Gas enters the upright shell of a high-vacuum valve from the side, through a short connection that this part provides. The shell is stainless tube, 152.4 mm outside and 146.4 mm inside; the connection ends in a CF100 weld flange whose face lies 115 mm from the shell's axis, whose gasket edge is 115.3 mm across, and which takes the part's end 8 mm behind that face. Both openings are cut to suit, the clear bore must be at least 95 mm, nothing may project into the shell, where a valve disc 120 mm across moves, and 30 a year are welded in.

I take a tube that is wide but stays well inside the flange's gasket edge: 107.95 mm outside with a 2 mm wall. Its bore of 103.95 mm is well over the 95 mm asked for, and about 3.7 mm of metal remains between tube and gasket edge at the radius.

The inner end is milled to the curve of the shell's bore, 146.4 mm. It then lies flush with the inner wall all round, so the disc's path stays clear, and the joint can be welded from inside without a trapped gap. A square end would either stick into the shell or leave its sides short.

The outer end is square and stops 107 mm from the shell's axis, in the flange's socket. This makes the tube 58 mm long at its sides and 34 mm at top and bottom. It is 304 throughout, so it welds to both neighbours.

The part in FreeCAD (millimetres):

```python
"""Main valve branch. The origin lies on the shell's axis, which is upright in the valve but runs along y here; z points out along the tube to the flange."""

import FreeCAD as App
import Part
from FreeCAD import Vector

BACK = Vector(0, 1, 0)
DEPTH = 1200
CF_T = 20
CF_SOCKET = 12
CF_LAND = CF_T - CF_SOCKET  # from a flange's face to its tube's end
BIG_PIPE = 107.95
PIPE_WALL = 2
PUMP_Y = 364
SHELL_D = 152.4
SHELL_WALL = 3
MANIFOLD_Y = DEPTH / 2
CORNER_Y = 121
MAIN_REACH = MANIFOLD_Y - PUMP_Y - CORNER_Y


def ring(outside, inside, z0, z1):
    base = Vector(0, 0, z0)
    outer = Part.makeCylinder(outside / 2, z1 - z0, base)
    return outer.cut(Part.makeCylinder(inside / 2, z1 - z0, base))


d = BIG_PIPE
reach = MAIN_REACH
parent_bore = SHELL_D - 2 * SHELL_WALL

tube = ring(d, d - 2 * PIPE_WALL, 0, reach - CF_LAND)
tube = tube.cut(Part.makeCylinder(parent_bore / 2, 2 * d, Vector(0, -d, 0), BACK))

result = tube.removeSplitter()
Part.show(result)
```
